Four aluminium masts stand on a machine's roof and hold a boom for optical fibres and hoses. This rail, under the roof sheet, carries them. One per machine, 40 a year.

Origin: machine centre line, at the rail's top. The rail fits between two side rails, 50 mm high, whose inner faces are 2,896 apart. The roof sheet, 2 thick, lies on top.

The masts end on the roof. Each has M8 threads in its foot, 26 deep, pointing down: at x = ±605 for the slim ones, at ±750 and ±790 for the wide ones. They are fitted after the roof, with access from below.

Masts, boom and hoses weigh about 40 kg in all. Moving hoses tug the boom fore and aft with up to 50 N, 900 mm above the rail.

The tug on the boom twists the rail, so a closed section is the natural choice: 50 x 50 x 3 mm S235 tube, as high as the side rails, sawn to 2,896 mm and welded between them.

Twisting gives 45,000 N mm / (2 x 47² x 3) = 3.4 MPa. The weight acts as about 200 N on each side, some 760 mm from the ends, and bends the tube with 150 N m. At the drilled sections that is about 26 MPa. Under this weight the middle sags about 3.5 mm if the end welds are ignored, which a hose carrier can bear.

The masts are screwed from below. Each screw passes a 9 mm hole in the upper wall and clamps that wall and the roof to the mast. A 15 mm hole in the lower wall lets its 13 mm head through, so the tube is never squeezed.

These holes also vent it in welding.

The model, in build123d:

```python
"""Mast rail. The origin here is the middle of the tube, 25 below the rail's top."""

from build123d import *

HALF_WIDTH = 1500
SKIN_T = 2
FRAME_HALF = HALF_WIDTH - SKIN_T
HOOD_TUBE = 50
HOOD_WALL = 3
POST_X = FRAME_HALF - HOOD_TUBE / 2
RAIL_HALF = POST_X - HOOD_TUBE / 2
PROFILE = 40
MAST_X = (605, 770)
CLEAR = {3: 3.4, 4: 4.5, 5: 5.5, 6: 6.6, 8: 9, 12: 13.5}
UP = (0, 0, 1)
DOWN = (0, 0, -1)
RIGHT = (1, 0, 0)
BACK = (0, 1, 0)
SIDES = (-1, 1)
UNDER = (Align.CENTER, Align.CENTER, Align.MAX)


def both(values):
    return [side * value for side in SIDES for value in values]


def facing(point, way):
    return Plane(point, z_dir=way).location


def holes(d, points, way, depth, mouth=0):
    """Holes in a face that looks along way; mouth is the diameter of a 90 degree chamfer or countersink. d may be the two together."""
    d, mouth = d if isinstance(d, tuple) else (d, mouth)
    with Locations([facing(point, way) for point in points]):
        Cylinder(d / 2, depth, align=UNDER, mode=Mode.SUBTRACT)
        if mouth:
            Cone(d / 2, mouth / 2, (mouth - d) / 2, align=UNDER, mode=Mode.SUBTRACT)


def along_x(section, xs, mode=Mode.ADD):
    extrude(Plane.YZ.offset(xs[0]) * section, xs[1] - xs[0], dir=RIGHT, mode=mode)


def along_y(section, ys, mode=Mode.ADD):
    extrude(Plane.XZ.offset(-ys[0]) * section, ys[1] - ys[0], dir=BACK, mode=mode)


def along_z(section, zs, mode=Mode.ADD):
    extrude(Plane.XY.offset(zs[0]) * section, zs[1] - zs[0], dir=UP, mode=mode)


def tube(size, axis, wall, *drillings):
    """EN 10219 tube about the origin, of that size in x, y and z. Each drilling goes through one wall: (diameter, way, spots on that face)."""
    k = "xyz".index(axis)
    across = [size[i] for i in range(3) if i != k]
    with BuildPart() as piece:
        with BuildSketch(mode=Mode.PRIVATE) as section:
            RectangleRounded(*across, 2 * wall)
            RectangleRounded(across[0] - 2 * wall, across[1] - 2 * wall, wall, mode=Mode.SUBTRACT)
        (along_x, along_y, along_z)[k](section.sketch, (-size[k] / 2, size[k] / 2))
        for d, way, spots in drillings:
            face = Vector(*(w * s / 2 for w, s in zip(way, size)))
            holes(d, [face + Vector(*(spot if isinstance(spot, tuple) else [spot * (i == k) for i in range(3)])) for spot in spots], way, wall + 1)
    return piece.part


MAST_BOLTS = both([MAST_X[0], MAST_X[1] - PROFILE / 2, MAST_X[1] + PROFILE / 2])

result = tube((2 * RAIL_HALF, HOOD_TUBE, HOOD_TUBE), 'x', HOOD_WALL, (CLEAR[8], UP, MAST_BOLTS), (15, DOWN, MAST_BOLTS))
```
